The motor drive of a transformer's tap changer sits in a sheet-steel cabinet in front of the tank. A column carries the cabinet from below. Its upper part needs tying to the tank, so that it can't rock when the drive runs or someone cranks it by hand.

- The cabinet's back is 2.5 mm sheet, 200 mm in front of the tank's wall and parallel to it. At its left edge it is bent forward with an outside radius of 5.
- The cabinet is 620 wide, 397 deep and 800 high. The tie belongs 110 below its top, at its left edge.
- From that edge, the tank's wall is flat for only 32 mm to the right. Then it curves away with a radius of 63.
- The cabinet weighs an estimated 90 kg, still to be checked. The tie should hold it even if the column gave way.
- Outdoors, -20 to 40 C, for decades.
- 60 a year.

But for the tank's corner, the gap is a plain 200 mm between two parallel faces, so a straight piece of hollow section will do, welded at both ends and sawn square at the cabinet's. I take 60 x 60 x 4 in mild steel. A closed section is stiff against bending both ways and against twist, and its 60 mm end spreads the load over the thin cabinet sheet.

If it had to hold the cabinet alone, 90 kg would act about 400 mm from the tank: 883 N x 0.4 m is 353 N m. On a section modulus of 14,500 mm³ that is 24 MPa, plus 10 MPa of shear from twist, as the cabinet's middle lies 280 mm to the right. Whether the thin sheet would hold is to be tested.

The awkward point is the tank's corner. The tie stands flush with the cabinet's left edge, so 28 of its 60 mm lie over the curve, where a square end would leave a gap of up to 6.6 mm. That is too wide for a weld on a 4 mm wall, and even at the inside of that wall the gap would be 4.8 mm. So the tie is sawn 207 long, and its tank end is cut to the curve: it measures 200 over the flat, and 206.6 at its right side. Further left, the tie would miss part of the cabinet. At the cabinet's own bent edge the weld can fill the groove: it is 5 mm wide outside, but closes to 0.1 mm at the inside of the tie's wall.

The part in FreeCAD (millimetres):

```python
"""Drive stay.

y = 0 is the cabinet's back, and y runs toward the tank; x = 0 and z = 0 are the middle of the tie.
DRIVE has the place of the cabinet's front, measured from the tank's wall, and the cabinet's depth.
TANK has the width of the wall's flat, measured from the cabinet's left edge, and the radius of the curve beyond it.
"""

import FreeCAD as App
import Part
from FreeCAD import Vector

DRIVE = {"y": -597, "d": 397}
TANK = {"flat": 32, "r": 63}
STAND_W = 60
STAND_WALL = 4


def prism(u0, u1, v0, v1, r, a, b):
    """A bar along y from a to b. Its section is a rectangle in x and z, with corners of radius r."""
    box = Part.makeBox(u1 - u0, b - a, v1 - v0, Vector(u0, a, v0))
    corners = [e for e in box.Edges if e.BoundBox.YLength > (b - a) / 2]
    return box.makeFillet(r, corners)


w = STAND_W
h = STAND_W
wall = STAND_WALL
gap = -DRIVE["y"] - DRIVE["d"]
length = gap + 7  # as sawn, before its end is cut to the tank

outer = prism(-w / 2, w / 2, -h / 2, h / 2, 2 * wall, 0, length)
inner = prism(wall - w / 2, w / 2 - wall, wall - h / 2, h / 2 - wall, wall, 0, length)

# The tank's corner, to which the tie's end is cut
side = TANK["flat"] + TANK["r"] - w / 2
tank = Part.makeBox(side + w, 2 * TANK["r"], 2 * h, Vector(-w, gap, -h))
corner = [e for e in tank.Edges if e.BoundBox.XMin > 0 and e.BoundBox.YMax < length]
tank = tank.makeFillet(TANK["r"], corner)

result = outer.cut(inner).cut(tank)
Part.show(result)
```
